The swing angle of an air actuator is set by stop screws. A nut on each one locks the setting and presses down its air seal.

- Screw: M10 × 1, standing 12.3 mm out of the seal ring's face, or 11.3 mm when turned fully in. Its key socket must stay reachable.
- Seal: a steel ring of 14 mm outside and 12 mm inside diameter with a rubber lip inside, standing 0.1 mm above the cover. The nut must press on the whole ring.
- Locked with a spanner at 6 N·m and reset now and then.
- Air 1.0 MPa beneath; indoor machines.
- 12,000 a year.

The ring sets the width. A hexagon 14 mm across flats is the smallest that still covers a 14 mm ring all round, so the nut is no wider than that. Its length is 10.2 mm. With the screw turned fully in, about 1 mm of the screw still stands out, and the key socket stays open.

At 6 N·m the clamping force is about 6 / (0.2 × 0.010) = 3 kN. Ten turns of fine thread carry that easily in soft C10C steel.

No stock nut has these proportions. At 12,000 a year, cold forming in a hexagon die wastes less metal than turning from bar. The nut is then pierced, tapped and zinc plated. The outer corners have a 0.3 mm chamfer because the die does not fill a sharp edge. It takes nothing off the flats, so the ring stays covered.

The model, in CadQuery:

```python
"""Lock nut. A plain hexagon, narrower and taller than a stock nut; it clamps the sunken seal washer."""

from math import cos, radians
import cadquery as cq

M10_FINE = (10, 1)
TAP_CHAMFER = 0.2
NUT_AF = 14
NUT_L = 10.2
NUT_CHAMFER = 0.3  # a forming die fills no sharp corner

corner = NUT_AF / 2 / cos(radians(30))

# the cone runs out past the corners, and meets them NUT_CHAMFER from each end
blank = (
    cq.Workplane("XY")
    .circle(corner + NUT_CHAMFER)
    .extrude(NUT_L)
    .edges("%CIRCLE")
    .chamfer(2 * NUT_CHAMFER)
)

nut = (
    cq.Workplane("XY")
    .polygon(6, 2 * corner)
    .extrude(NUT_L)
    .intersect(blank)
    .faces(">Z")
    .workplane(origin=(0, 0, NUT_L))
    .hole(M10_FINE[0])
    .edges("%CIRCLE")
    .edges(cq.selectors.RadiusNthSelector(0))
    .chamfer(TAP_CHAMFER)
)

result = nut
```
